On a slow 25 t work vehicle, each steered wheel turns about an upright pin, and this part holds the pin's two bearing bushes in the end of the axle beam. Measured up from its lower end face, the beam's two 20 mm plates lie at 15 to 35 and 215 to 235, each with a 170.2 hole. The bushes are 130.1 outside and 80 long, enter from both ends, and have 170 flanges that bear on end faces 250 apart. Upright webs stand 100 from the axis in front and behind, with 12 mm holes at height 125 for M10 grease nipples. A wheel pushes up with at most 120 kN, 120 mm to the side of the pin. It works outdoors in wet and grit; 48 are needed a year.

The wheel load does two things here. It presses the lower bush flange against the end face, and its offset tips the pin: 120 kN x 0.12 m over 170 between bush centres gives 85 kN sideways on each bush.

I turn the part from S355, because it must weld to the beam plates. It is a plain sleeve, 170 outside, 130 inside and 250 long. The 20 wall, less a chamfer of 1 at each edge, gives the flange a ring of about 8500 mm² to stand on, so 120 kN makes 14 MPa. The bore leaves 0.1 of press fit for the bushes. Welding can pull it out of true by more than that, so it is turned 1 under, to 129, and bored to 130 right through in one setting after the sleeve is welded in; the program shows it finished. Each end stands 15 proud of its plate, which leaves a shoulder for a fillet weld.

Two M10 holes at mid-height, front and rear, break through into the 90 long space between the bushes. Grease from either nipple fills that space and reaches both. The edges are chamfered by 1 to lead the bushes in.

The part in CadQuery (millimetres):

```python
"""Kingpin sleeve."""

import cadquery as cq

GREASE_D = 10  # thread of the DIN 71412 nipples

KINGPIN_SLEEVE_GREASE_D = GREASE_D

part = (
    cq.Workplane("XY")
    .circle(170 / 2)
    .circle(130 / 2)
    .extrude(250)
    .edges("%CIRCLE")
    .chamfer(1)
)

# one bore along X makes both grease holes
grease_holes = (
    cq.Workplane("YZ", origin=(0, 0, 125))
    .circle(KINGPIN_SLEEVE_GREASE_D / 2)
    .extrude(100, both=True)
)

result = part.cut(grease_holes)
```
